Please design the floor of a machine's control cabinet. It closes the opening inside the bottom frame, 560 mm wide and 870 mm deep, and is fixed to the frame tubes all round.

It carries the control plate with its units, 15 kg in all, on six bought M4 press-in standoffs that need 7.1 mm holes. Measured from the panel's centre, with Y to the rear, these stand at X ±188 and Y -330, -35 and 350. An M5 earthing screw passes through at X 200, Y 385.

The cabinet is coated after welding and stands in a dry factory. Twenty a year.

This is a flat sheet of 558 × 868 mm, centred in the frame opening of 560 × 870 mm. A sheet of the opening's own size has no gap at the tubes, and will not go in if the welded frame comes out at all small. The smaller outline leaves 1 mm a side for the welds to bridge. The frame holds all four edges, so it needs no folds.

I use DC01, which welds easily and is soft enough for press-in standoffs. The thickness is 2 mm. Stiffness goes with its cube, so 2 mm is 2.4 times as stiff as 1.5 mm, and the control plate stands on the open middle of the sheet.

The outline and the 5.5 mm earth hole are cut by laser. The six 7.1 mm holes are drilled, because press-in standoffs need a close fit. The panel is then welded in and coated with the cabinet. Both faces are masked 15 mm across round the earth hole, because the earthing screw and its lug must bear on bare steel.

The part in CadQuery (millimetres):

```python
"""Floor panel."""

import cadquery as cq

CLEARANCE = {3: 3.4, 4: 4.5, 5: 5.5, 6: 6.6, 8: 9, 10: 11}
DECK_W = 640
DECK_D = 950
TUBE = 40
BAY_W = DECK_W - 2 * TUBE
BAY_D = DECK_D - 2 * TUBE
FLOOR_T = 2
WELD_GAP = 1  # a side, between the sheet and the frame tubes
GEAR_Y = 465
GEAR_SCREWS = [(x, y) for x in (-188, 188) for y in (-320, -25, 360)]
FRAME_EARTH_AT = (200, 860)

result = (
    cq.Workplane("XY")
    .rect(BAY_W - 2 * WELD_GAP, BAY_D - 2 * WELD_GAP)
    .extrude(FLOOR_T)
    .faces(">Z")
    .workplane(origin=(0, 0, 0))
    .pushPoints([(FRAME_EARTH_AT[0], FRAME_EARTH_AT[1] - DECK_D / 2)])
    .hole(CLEARANCE[5])  # earth: mask both faces 15 across when coating
    .pushPoints([(x, y + GEAR_Y - DECK_D / 2) for x, y in GEAR_SCREWS])
    .hole(7.1)  # M4 clinch standoffs
)
```
